Six motor leads rise through the hollow base axis of a robot arm and must be gripped where they enter the turning turret. Below the grip they twist by up to 165° each way over 1.3 m. Datum: the turning axis, on the turret's machined floor.

- Grip: a bought split rubber grommet, 68 mm nominal (69.2 free), 22 mm high, centred on the axis.
- A fixed tube, 75 mm across, ends 2 mm above the floor and must not touch the turning part.
- A shaft seal, 75 × 95 × 10 mm, lies flush in the floor round the tube and must not creep out.
- The floor has four M6 threads, 12 mm deep, at x = −58 and 30, y = ±60.
- Room: the floor spans x = −128 to 50, y = ±80; a motor flange starts at x = 50; grease plugs at x = −110, y = ±55 stay reachable.
- Leads arrive with plugs fitted, up to 46 mm across.
- 300 a year.

The piece has to squeeze a grommet, clear a fixed tube and hold a seal down. One block does all three. It is milled from 6061-T6 plate, since 300 plain blocks a year do not repay a pattern.

A straight 68 mm bore goes right through and squeezes the grommet by 1.2 mm. It also passes the 46 mm plugs, so the block itself need not be split. At 30 mm high it takes the 22 mm grommet in its upper part and leaves 6 mm between grommet and tube end.

Underneath, a recess 80 mm across and 4 mm deep clears the tube by 2.5 mm all round and 2 mm above. The face outside that recess covers the seal's outer ring and keeps it in its seat.

The plan is 122 × 152 mm and stops at x = 46, 4 mm short of the motor flange. Four counterbores, 9 mm deep, sink the M6 heads below the top, where the leads fan out.

The part in CadQuery (millimetres):

```python
"""Harness clamp."""

import cadquery as cq

CLEARANCE = {3: 3.4, 4: 4.5, 5: 5.5, 6: 6.6, 8: 9, 10: 11, 12: 13.5, 16: 17.5, 20: 22}

CLAMP_SCREWS = [(x, y) for x in (-58, 30) for y in (-60, 60)]
CLAMP_HIGH, GROMMET = 30, 68

clamp = (
    cq.Workplane("XY", origin=((-76 + 46) / 2, 0, 0))
    .box(46 + 76, 76 + 76, CLAMP_HIGH, centered=(True, True, False))
    .edges("|Z")
    .fillet(8)
    .faces(">Z")
    .workplane(origin=(0, 0, 0))
    .cskHole(GROMMET, GROMMET + 2 * 0.8, 90)
    .faces("<Z")
    .workplane(origin=(0, 0, 0))
    .circle(80 / 2)
    .cutBlind(-4)
    .faces(">Z")
    .workplane(origin=(0, 0, 0))
    .pushPoints(CLAMP_SCREWS)
    .cboreHole(CLEARANCE[6], 11, 9)
)

result = clamp
```
